Inside the winch of a patio umbrella, a spool winds the cord that opens the canopy. z runs along its axis, from the joint plane of the winch case.

- Cord: 3 mm, 682 mm to wind in at most 12 turns. Its end is knotted to the spool.
- Normal pull 200 N; the winch's brake slips at 3.7 N m.
- Shaft: hexagon, 10 mm across flats.
- The case carries the spool in two 18.4 mm bores, at z = 11.4 to 14.4 and z = -22 to -25.
- A brake washer and the crank are clamped against the spool's two ends. They must not rub on the case.
- Between the bores there is room for 36 mm diameter; a strut's end swings just outside it.
- It turns in a plastic case, without grease, outdoors.

Yearly need: 40,000.

It runs dry in plastic bores, so I mould it in acetal, with 18 mm journals in the 18.4 mm bores.

The barrel is 16 mm. Between flanges 22 mm apart lie seven turns of cord, so the cord makes two layers at a mean radius of about 10.5 mm: 66 mm a turn, and 682 mm in 10.3 turns. The 35 mm flanges stand clear above the second layer and still fit the room.

The hexagon hole is 10.2 mm across and opens slightly toward both ends, for the core pins. About 2 mm of wall remains at its corners.

The spool runs from z = 15 to z = -25.5. It therefore stands 0.6 and 0.5 mm proud of the case, so the clamped stack bears on the spool and not on the case. The flange with the cord hole lies 7 mm from the case, so alone it lets the spool slide toward the crank until, after 0.6 mm, the brake washer rubs on the case. It therefore has three ribs on its outer face, 2 mm thick, from the journal out to 26 mm diameter and ending at z = -21.7, with the hole midway between two of them. They meet the case after 0.3 mm. The other way, the other flange already meets it after 0.4 mm, before the crank can.

A 3.5 mm hole through one flange takes the cord, with the knot behind it. Two side cores form the barrel.

The model, in CadQuery:

```python
"""Spool."""

from math import cos, radians, tan
import cadquery as cq

CORE_DRAFT = 0.6
HEX_HOLE = 10.2
SPOOL_D, SPOOL_BARREL, SPOOL_RIM, SPOOL_NEAR, SPOOL_FAR, SPOOL_FLANGES = 18, 16, 35, 15, -25.5, (9, -13)
CORD_D, CORD_HOLE_R = 3, 12
RIB_R, RIB_T, RIB_END = 13, 2, -21.7


def hexagon(across, end, draft):
    """Hexagonal core that widens from z = 0 toward z = end."""
    end_across = across + 2 * abs(end) * tan(radians(draft))
    return (
        cq.Workplane("XY")
        .polygon(6, across / cos(radians(30)))
        .workplane(offset=end)
        .polygon(6, end_across / cos(radians(30)))
        .loft(ruled=True)
    )


hub, core, rim, (near, far) = SPOOL_D / 2, SPOOL_BARREL / 2, SPOOL_RIM / 2, SPOOL_FLANGES
spool = (
    cq.Workplane("XZ")
    .polyline([(0, SPOOL_FAR), (hub - 0.12, SPOOL_FAR), (hub, far - 2), (rim, far - 2), (rim, far - 0.5), (core, far), (core, near),
               (rim, near + 0.5), (rim, near + 2), (hub, near + 2), (hub - 0.05, SPOOL_NEAR), (0, SPOOL_NEAR)])
    .close()
    .revolve(360, (0, 0), (0, 1))
)
# Three ribs meet the case before the brake washer can; the cord hole lies midway between two
rib_h = far - 1 - RIB_END  # rooted 1 mm deep in the flange
narrowing = 2 * rib_h * tan(radians(CORE_DRAFT))
rib = (
    cq.Workplane("XY", origin=((core + RIB_R) / 2, 0, RIB_END))
    .rect(RIB_R - core - narrowing, RIB_T - narrowing)
    .workplane(offset=rib_h)
    .rect(RIB_R - core, RIB_T)
    .loft(ruled=True)
)
for angle in (30, 150, 270):
    spool = spool.union(rib.rotate((0, 0, 0), (0, 0, 1), angle))

for end in (SPOOL_NEAR, SPOOL_FAR):
    spool = spool.cut(hexagon(HEX_HOLE, end, CORE_DRAFT))

cord_hole = cq.Workplane("XY", origin=(0, CORD_HOLE_R, far - 3)).circle(CORD_D / 2 + 0.25).extrude(4)
spool = spool.cut(cord_hole)  # the knot lies behind it

result = spool
```
